A rover's handle is set to an angle by hand and must then hold. This part locks the handle's arm to its bracket. One person frees both ends of the handle, one after the other.
1. Heights run outward from the hinge's middle. The arm's toothed hole ends at 3.8 mm: 24 teeth, 23 mm across the tips, 1.4 mm deep.
2. The bracket's cheek lies from 4 to 12 mm and is 34 mm across. Its bore is 22.9 mm, with six slots 4.8 mm wide out to 13.8 mm radius, open outward from 7.5 mm.
3. An 8 mm pin on the axis has its shoulder at 4.5 mm and then an M5 thread, 8 mm long. A spring draws it inward; it can be pulled out by 4.5 mm.
4. The lock carries 12.5 N m.
5. Wet or muddy fingers. 100 a year.

Arm and bracket each need their own grip on the cap, and both must let go within 4.5 mm of pull. So the teeth reach in only to 0.3 mm and the dogs only to 7.8 mm. Pulled out, the teeth end at 4.8 mm, clear of the arm, and the dogs at 12.3 mm, clear of the cheek. A twist of 30° then rests the dogs on the cheek between two slots. The cap stays open by itself, and the hand is free for the other side.

Six dogs, 4.5 mm wide, carry the torque into the bracket: 12,500 / 12.5 / 6 = 167 N each. On a flank of 2.05 x 4.2 mm that is 19 MPa, which sintered PA12 bears. The 24 teeth set the handle in steps of 15°.

The head is a 33 mm disc, 4 mm thick. Its back edge is bevelled, but the head lies flat on the wider cheek, and the bevel opens a groove of only 1.5 mm. No fingertip gets behind that, and wet or muddy fingers would slip off the rim. So a neck, 20 mm across and 10 mm high, stands on the head and carries a second 33 mm disc, 4 mm thick, to pull on. Fingertips reach 6.5 mm in behind it. The pin's thread holds in an M5 metal insert, in a 6 mm hole.

CAD program (CadQuery, mm):

```python
"""Hinge cap. Pulled outward against the spring, its teeth leave the arm and its dogs the bracket; twisted, it rests on the bracket's cheek and stays out."""

import math
import cadquery as cq

PLAY = 0.3
FORK = (-4, 4)
CHEEKS = (-10, 12)
SPLINE_TEETH = 24
SPLINE_R = 11.2
LOCK_TRAVEL = 4.5
DOGS, DOG_R, DOG_W = 6, 13.5, 4.5
CAP_NECK = (20, 10)  # width across and height
HINGE_PIN_D = 8
HINGE_PIN_L = 19.5
HINGE_THREAD = (5, 8)
LOCK_SPRING = dict(wire=0.7, outer=10.6, active_coils=3, free_length=16, fitted_length=9.5)
HINGE_HEAD_Y, SPLINE_END, DOG_END = FORK[0] - 1.5 - LOCK_SPRING["fitted_length"], FORK[1] - LOCK_TRAVEL + 0.8, CHEEKS[1] - LOCK_TRAVEL + PLAY


def polar(r, angle):
    return r * math.cos(math.radians(angle)), r * math.sin(math.radians(angle))


def turned(profile):
    """A profile of (radius, z) revolved about z."""
    return cq.Workplane("XZ").polyline(profile).close().revolve(360, (0, 0), (0, 1))


def spline():
    """The toothed outline that locks a handle arm to its cap."""
    step = 360 / SPLINE_TEETH
    return [polar(r, step * (k + part)) for k in range(SPLINE_TEETH) for r, part in ((SPLINE_R, -0.12), (SPLINE_R, 0.12), (SPLINE_R - 1.4, 0.5))]


back, face = CHEEKS[1], CHEEKS[1] + 4
neck, pull, top = CAP_NECK[0] / 2, face + CAP_NECK[1], face + CAP_NECK[1] + 4

cap = turned([(0, back), (15, back), (16.5, back + 1.5), (16.5, face - 1), (15.5, face), (neck, face),
              (neck, pull), (16, pull), (16.5, pull + 0.5), (16.5, top - 1), (15.5, top), (0, top)])  # fingertips pull behind the second disc
for r in (6.5, 10, 13):
    cap = cap.cut(cq.Workplane("XY").workplane(offset=top - 0.4).circle(r + 0.6).circle(r - 0.6).extrude(0.4))

teeth = cq.Workplane("XY").workplane(offset=SPLINE_END).polyline(spline()).close().extrude(FORK[1] + 0.5 - SPLINE_END)
hub = cq.Workplane("XY").workplane(offset=FORK[1] + 0.5).circle(SPLINE_R + 0.05).extrude(back - FORK[1] - 0.5)

# The dogs that lock a cap to its bracket
dog_root = SPLINE_R - 2
dogs = (
    cq.Workplane("XY")
    .workplane(offset=DOG_END)
    .polarArray((dog_root + DOG_R) / 2, 0, 360, DOGS)
    .rect(DOG_R - dog_root, DOG_W)
    .extrude(back - DOG_END)
)
cap = cap.union(hub).union(teeth).union(dogs)

# Stepped bore for the hinge pin and its thread, with a lead-in at the mouth
shoulder = HINGE_HEAD_Y + HINGE_PIN_L
pin_r, thread_r = (HINGE_PIN_D + PLAY) / 2, (HINGE_THREAD[0] + 1) / 2
thread_end = shoulder + HINGE_THREAD[1] + 0.6
cap = cap.cut(turned([(0, SPLINE_END), (pin_r + 0.5, SPLINE_END), (pin_r, SPLINE_END + 0.5), (pin_r, shoulder),
                      (thread_r, shoulder), (thread_r, thread_end), (0, thread_end)]))

result = cap
```
